A winding machine's slides run on an 18.6 mm steel bed plate, and this member props the plate under the front slide rail. Take the plate's underside as height zero and the cabinet's front as depth zero: the rail is 20 mm wide, centred at a depth of 399 mm, and the member ends against two welded steel side tubes, 25.4 mm high, whose inner faces are 868.4 mm apart. Cable looms cross 29 mm below the plate.

The slides weigh about 670 N. The plate carries most of this; assume 150 N at the member's middle and allow 0.5 mm of sag. The whole frame top is ground after welding, taking 0.4 mm. Sixty are needed a year.

The looms leave 29 mm of height, so I use 50.8 × 25.4 mm steel box section with a 3 mm wall, laid flat. It is sawn square to 868.4 mm and welded between the side tubes, which are of the same height, so all the tops start level.

Grinding takes 0.4 mm and leaves 25 mm of height and 2.6 mm of top wall. The section then has about 38,000 mm⁴. With free ends, 150 × 868³/(48 × 210,000 × 38,000) gives 0.26 mm of sag, about half the limit. Stress is about 11 MPa, so stiffness alone decides.

The 50.8 mm width covers the 20 mm rail with room on both sides, even with the tube's centre 9 mm ahead of the rail's. A solid bar of this size would weigh about three times as much. There are no holes: the plate only rests here.

CAD program (CadQuery, mm):

```python
"""Cross tube. It lies along z, with +y up and +x to the rear; the origin is at mid-length, 12.3 below the plate's underside and 390 behind the cabinet's front."""

import cadquery as cq

WIDTH = 970
TUBE, TUBE_WALL, TUBE_R, LINTEL_H = 50.8, 3, 3, 25.4
SKIM = 0.4  # ground off the top of the welded frame
LONG = WIDTH - 2 * TUBE


def frame_tube(height, length):
    """Steel box section along z, TUBE wide in x."""
    bore = cq.Workplane("XY").box(TUBE - 2 * TUBE_WALL, height - 2 * TUBE_WALL, length)
    return cq.Workplane("XY").box(TUBE, height, length).edges("|Z").fillet(TUBE_R).cut(bore)


def top_tube(length):
    """Its top, at +y, is ground flat with the rest of the frame's."""
    ground = cq.Workplane("XY").box(2 * TUBE, LINTEL_H, 2 * length).translate((0, LINTEL_H - SKIM, 0))
    return frame_tube(LINTEL_H, length).cut(ground)


result = top_tube(LONG)
```
